- Ties the two posts of a tilting floor mirror together near the floor.
- Datum: the floor, and the plane midway between the posts.
- Posts: flat inner faces 210 mm to each side, 38 mm wide, flat from 148 to 275 mm up.
- Two M6 screws come through each post on its centreline, 192 and 232 mm up, and reach 32 mm past the inner face.
- The mirror swings above; its lowest point is 305 mm up.
- Load: a sideways push of 18 N at 906 mm, which is when the mirror tips, puts about 8 N m on each end. It must also stop the posts twisting.
- Joined at home with a hexagon key, and taken apart again. Heated rooms.
- 20,000 a year.

The length is fixed at 420 mm, and the ends must be square, since they keep the posts upright. I use a beech board on edge, 68 x 18 mm, centred between the screws' heights at 212 mm.

Screws driven into end grain would strip after a few assemblies, so each pulls on an M6 cross dowel, 10 x 12 mm, set 25 mm in from the end. With 8 N m on an end, the far screw is 54 mm from the edge it pivots on and pulls about 150 N, under 2 MPa on the wood.

The dowel holes enter from the back and stop 3 mm short of the front. Their floor lies 6 mm past the screw's axis, so a dowel pushed home sits at the right depth, and its slot shows which way to turn the thread. The 7 mm bores run 40 mm deep, clear of the screw tips.

The outline is routed, with a 13 mm hollow in the top for looks, and the holes are bored in a jig.

CAD program (CadQuery, mm):

```python
"""Stretcher. Lies flat, its back toward -z and its top toward +y. The origin is the board's centre, 212 mm above the floor."""

import cadquery as cq

FRAME_W = 410
CROSS_DOWEL_D = 10  # barrel diameter
CROSS_DOWEL_L = 12  # barrel length
CROSS_DOWEL_E = 6  # thread's axis below the slotted end
M6 = 6
NUT_HOLE, NUT_IN = CROSS_DOWEL_D + 0.2, 25  # for a cross dowel, so far in from the edge
NUT_BORE, NUT_FLOOR = M6 + 1, CROSS_DOWEL_L - CROSS_DOWEL_E  # its screw's bore, and its seat's floor past that bore's axis
STRETCHER_BORE = 40
GAP = 5  # between frame and post
EASE_R = 1.5
STRETCHER_L, STRETCHER_H, STRETCHER_T, STRETCHER_Z = FRAME_W + 2 * GAP, 68, 18, 212
HOLLOW_W, HOLLOW_DEPTH, HOLLOW_BLEND = 180, 13, 30
BOLT_SPACING = 40
BOLT_Z = [STRETCHER_Z + s * BOLT_SPACING / 2 for s in (-1, 1)]
STRETCHER_NUTS = [(s * (STRETCHER_L / 2 - NUT_IN), z - STRETCHER_Z) for s in (-1, 1) for z in BOLT_Z]


def stretcher_blank():
    top = STRETCHER_H / 2
    return (
        cq.Workplane("XY", origin=(0, 0, -STRETCHER_T / 2))
        .moveTo(-STRETCHER_L / 2, -top)
        .lineTo(STRETCHER_L / 2, -top)
        .lineTo(STRETCHER_L / 2, top)
        .lineTo(HOLLOW_W / 2, top)
        .threePointArc((0, top - HOLLOW_DEPTH), (-HOLLOW_W / 2, top))
        .lineTo(-STRETCHER_L / 2, top)
        .close()
        .extrude(STRETCHER_T)
        .edges("|Z and (not (<X or >X))")
        .fillet(HOLLOW_BLEND)
    )


stretcher = stretcher_blank().faces("|Z").edges("not |Y").fillet(EASE_R)

nut_holes = (
    cq.Workplane("XY", origin=(0, 0, -STRETCHER_T / 2))
    .pushPoints(STRETCHER_NUTS)
    .circle(NUT_HOLE / 2)
    .extrude(STRETCHER_T / 2 + NUT_FLOOR)
)
bores = (
    cq.Workplane("YZ", origin=(STRETCHER_L / 2 - STRETCHER_BORE, 0, 0))
    .rarray(BOLT_SPACING, 1, 2, 1)
    .circle(NUT_BORE / 2)
    .extrude(STRETCHER_BORE)
)

result = stretcher.cut(nut_holes).cut(bores).cut(bores.mirror("YZ"))
```
